A cart's driven wheel moves up and down on two roller guides. The part wanted here carries both rails on the moving carriage. Datum: midway between the rails, at half their length; x away from the wheel, y from rail to rail, z up.

- Rails: 28 wide, 170 long, back to back on faces at y = ±45, each with four M8 screws at a pitch of 40 that reach 14 mm in. They must lie parallel and be located sideways.
- Carriage: S355, with an end face 92 wide at x = -21, from z = 8 to 33.
- Moment from the tyre at peak pull: 1.0 kN m about y.
- The steering unit turns past below the carriage; stay above x = -25 there. Its travel motor and cables also pass under the rails; end above z = -90. A wall stands at x = 40.
- Rain and road dirt reach it.
- Yearly need: 100.

The two rails must stay parallel under load, so both should sit on one solid piece. I use 100 × 35 S355 flat bar, sawn to the rails' 170 mm and welded to the carriage.

Welding would pull finished seats out of line. The seats are therefore milled afterwards, both with their shoulders and threads in one clamping: the mill's table turns the carriage half round between them, which keeps them parallel. Each edge is cut down 5 mm over the rail's 28 mm width. The 7 mm left standing is a shoulder that locates the rail sideways.

If one section took the whole moment, 1.0 kN m on 90 × 35² / 6 = 18.4 cm³ would give 54 MPa. The weld does take the whole of it. Fillets with a 6 mm throat have 8.5 mm legs and would reach x = -29.5 under the carriage, past the limit of -25. I therefore ask the carriage's designer to bevel its end from top and bottom, each 12 mm deep at 45°. The joint is welded through and ground flush below: 1.0 kN m on 92 × 25² / 6 = 9.6 cm³ gives 104 MPa. The M8 holes are 17 mm deep for 14 mm of screw, and lie near the middle of the thickness, where they cost little strength.

Bare S355 would rust in the rain. The mast is therefore painted with two-part epoxy after milling, together with the carriage it is welded to; its seats, shoulders and threads are masked. Seats and shoulders are greased before the rails go on; the threads stay free of grease, for the screws' threadlocker. The model still lacks the carriage's bevelled end and its weld.

CAD program (FreeCAD, mm):

```python
"""Guide mast. It stands against the carriage's end face; each edge has the seat and the shoulder for a rail. The origin lies midway between the rails.
It is painted after milling, with seats, shoulders and threads masked."""

import FreeCAD as App
import Part
from FreeCAD import Vector

TRACK_L = 170
TRACK_W = 28
TRACK_PITCH = 40
TRACK_HOLES = 4
MAST_W, MAST_T, MAST_SHOULDER, MAST_THREAD = 100, 35, 5, 17  # flat bar on the carriage, with a rail on each edge
TRACK_Y = MAST_W / 2 - MAST_SHOULDER
TRACK_SCREWS = [(TRACK_PITCH * (k - (TRACK_HOLES - 1) / 2), 0) for k in range(TRACK_HOLES)]
MAST_BACK = TRACK_W / 2 - MAST_T  # from the rails' middle to the face that is welded on

edge = [(TRACK_W / 2, TRACK_Y), (-TRACK_W / 2, TRACK_Y), (-TRACK_W / 2, MAST_W / 2), (MAST_BACK, MAST_W / 2)]
outline = [*edge, *[(x, -y) for x, y in reversed(edge)]]
points = [Vector(x, y, -TRACK_L / 2) for x, y in outline]
mast = Part.Face(Part.makePolygon(points + points[:1])).extrude(Vector(0, 0, TRACK_L))

holes = [
    Part.makeCylinder(8 / 2, MAST_THREAD, Vector(0, side * TRACK_Y, z), Vector(0, -side, 0))
    for side in (1, -1)
    for z, _ in TRACK_SCREWS
]
mast = mast.cut(holes)

result = mast
Part.show(result)
```
